- The long left rear arm of a camera quadcopter: it carries a motor, and partway out it anchors a flat brace.
- Datum: outer root bolt; x along the arm toward the motor, y to the left seen from above.
- M3 root bolts from below at (0, 0) and (-17, 0), with flat plates above and below the root. The second bolt must find its thread inside the arm, below the top face.
- A cup of 6.55 mm radius about (-17, 0) receives the root's end.
- Passage for a 2 mm hex key, from below, at (-6.7, 0.4).
- Brace: lies against the underside, held by M3 screws from above at (64.5, -8) and (76.5, -8).
- Motor on top at (158.5, 0): M3 on a 16 or 19 mm circle, with a shaft clip 7 mm across standing out 3 mm.
- Thrust is 20 N upward, and the motor may rise 3 mm at most.
- It must be light, and it gets knocked in landings. 2,000 a year.

Stiffness sets the thickness here. In carbon-epoxy sheet of 60 GPa, 12.5 mm wide near the root, 5 mm thickness lets the motor rise 3.4 mm, and 5.5 mm brings it to about 2.6 mm. I take 5.5 mm, with the main fibres along the arm.

The bending moment peaks at the outer bolt, 20 × 158.5 = 3,170 N mm. I widen the root to 15.7 mm there, so 12.5 mm is left beside the hole and the stress is 50 MPa. From x 10 outward the shaft tapers to 10 mm at the motor pad.

The brace screws sit 8 mm off the axis, outside the shaft, so a rounded lug grows from the right-hand side to hold them. The shaft keeps its full width.

The inner bolt gets a press nut in a stepped hole, with its flange 0.3 mm below the top face. That seat and the motor's blind clip pocket are both cut from above. With the lug on one side, they make the arm left-handed.

The model, in build123d:

```python
"""Left rear arm."""

import math
from build123d import *

ARM_T = 5.5
M3_HOLE = 3.2
PRESS_HOLE = 4.4
NUT_SEAT_D, NUT_SEAT_DEPTH = 6.5, 1.8  # sinks the root's nut 0.3 under the arm's face, on a floor of 3.7
REAR_BOLT, REAR_ANGLE, REAR_REACH = (-19, 20.5), 132.5, 158.5
BOLT_PITCH = 17  # outer to inner bolt
ROOT_R, ROOT_TAPER = 6.5, 8.5  # the root ends in a round about its inner bolt, and widens from there at this angle
ROOT_WIDEST, ROOT_BLEND = -4, 8
SHAFT_START, SHAFT_ROOT_W, SHAFT_BLEND = 10, 12.5, 60
SHAFT_END, SHAFT_TIP_W, NECK_BLEND = 17.5, 10, 24
MOTOR_PAD = [(-6.5, 12.5, 4), (0.5, 10, 9), (8, 11, 5), (18, 3, 4.5)]  # from the motor's centre
MOTOR_CIRCLES = (16, 19)  # M3 bolt circles of 22xx to 28xx outrunners
MOTOR_RELIEF_D, MOTOR_RELIEF_DEPTH = 7.5, 3.5  # a blind pocket for the shaft's clip, which makes the rear arms handed
TIP_HOLE_D, TIP_HOLE_AT = 5.5, 12
LUG_AT, LUG_OUT, LUG_PITCH = 70.5, 8, 12
LUG = [(12, 5.5, 6), (8, 12.5, 3.5)]  # from the lug's middle, and out from the arm's axis
LUG_DIP = (11, 14)
STACK_X = 0.5
STACK_SQUARE = 30.5
SIDES = (1, -1)


def along(start, angle, u, v=0.0):
    """The point u along and v to the left of a line that leaves start at that angle."""
    c, s = math.cos(math.radians(angle)), math.sin(math.radians(angle))
    return (start[0] + u * c - v * s, start[1] + u * s + v * c)


def seen_from(start, angle, point):
    """How far a point lies along, and to the left of, a line that leaves start at that angle."""
    return along((0, 0), -angle, point[0] - start[0], point[1] - start[1])


def pair(*points):
    """Each point, and its twin on the right side."""
    return [(x, side * y) for x, y in points for side in SIDES]


def square(size, x=0.0):
    return pair((x + size / 2, size / 2), (x - size / 2, size / 2))


LUG_HOLES = [(LUG_AT + way * LUG_PITCH / 2, -LUG_OUT) for way in (-1, 1)]
MOTOR_SLOT_R = sum(MOTOR_CIRCLES) / 4
MOTOR_SLOT_RUN = (MOTOR_CIRCLES[1] - MOTOR_CIRCLES[0]) / 2
STACK_BOLTS = square(STACK_SQUARE, STACK_X)
REAR_ACCESS = seen_from(REAR_BOLT, REAR_ANGLE, STACK_BOLTS[2])


def flipped(corners):
    return [(x, -y, r) for x, y, r in reversed(corners)]


def rounded(corners):
    """A face from corners (x, y, radius)."""
    with BuildSketch() as sketch:
        with BuildLine():
            Polyline([corner[:2] for corner in corners], close=True)
        make_face()
        for x, y, radius in corners:
            if radius:
                fillet(sketch.vertices().sort_by_distance((x, y, 0))[0], radius)
    face = sketch.face()
    return face if face.normal_at().Z > 0 else -face


def motor_slots(centre, first, count):
    """Radial slots, 90 degrees apart, for both of the motor's bolt circles."""
    with BuildSketch() as sketch:
        with Locations(centre):
            with PolarLocations(MOTOR_SLOT_R, count, first, 90 * count):
                SlotCenterToCenter(MOTOR_SLOT_RUN, M3_HOLE)
    return sketch.sketch


def arm(reach, lug_side=0):
    """An arm with its root, tapered shaft and motor pad; a rear arm has the brace's lug on one side."""
    taper = math.radians(ROOT_TAPER)
    apex = -BOLT_PITCH - ROOT_R / math.sin(taper)
    root = [(ROOT_WIDEST, (ROOT_WIDEST - apex) * math.tan(taper), ROOT_BLEND), (SHAFT_START, SHAFT_ROOT_W / 2, SHAFT_BLEND)]
    tip = [(reach - SHAFT_END, SHAFT_TIP_W / 2, NECK_BLEND), *[(reach + x, y, r) for x, y, r in MOTOR_PAD]]
    lug = [*[(LUG_AT - x, y, r) for x, y, r in LUG], (LUG_AT, *LUG_DIP), *[(LUG_AT + x, y, r) for x, y, r in reversed(LUG)]]
    left, right = (root + (lug if side == lug_side else []) + tip for side in SIDES)
    with BuildPart() as part:
        extrude(rounded([(apex, 0, ROOT_R), *left, *flipped(right)]), ARM_T)
        extrude(motor_slots((reach, 0), 45, 4), ARM_T, mode=Mode.SUBTRACT)
        with Locations((reach, 0, ARM_T)):
            Hole(MOTOR_RELIEF_D / 2, MOTOR_RELIEF_DEPTH)
        with Locations((reach + TIP_HOLE_AT, 0)):
            Hole(TIP_HOLE_D / 2)
        with Locations((0, 0), *[(x, lug_side * LUG_OUT) for x, _ in LUG_HOLES if lug_side]):
            Hole(M3_HOLE / 2)
        with Locations((-BOLT_PITCH, 0, ARM_T)):  # stepped hole for the press nut
            CounterBoreHole(PRESS_HOLE / 2, NUT_SEAT_D / 2, NUT_SEAT_DEPTH)
    return part.part


with BuildPart() as part:
    add(arm(REAR_REACH, lug_side=-1))
    with Locations(REAR_ACCESS):  # lets a hex key up to the stack bolt
        Hole(M3_HOLE / 2)

result = part.part
```
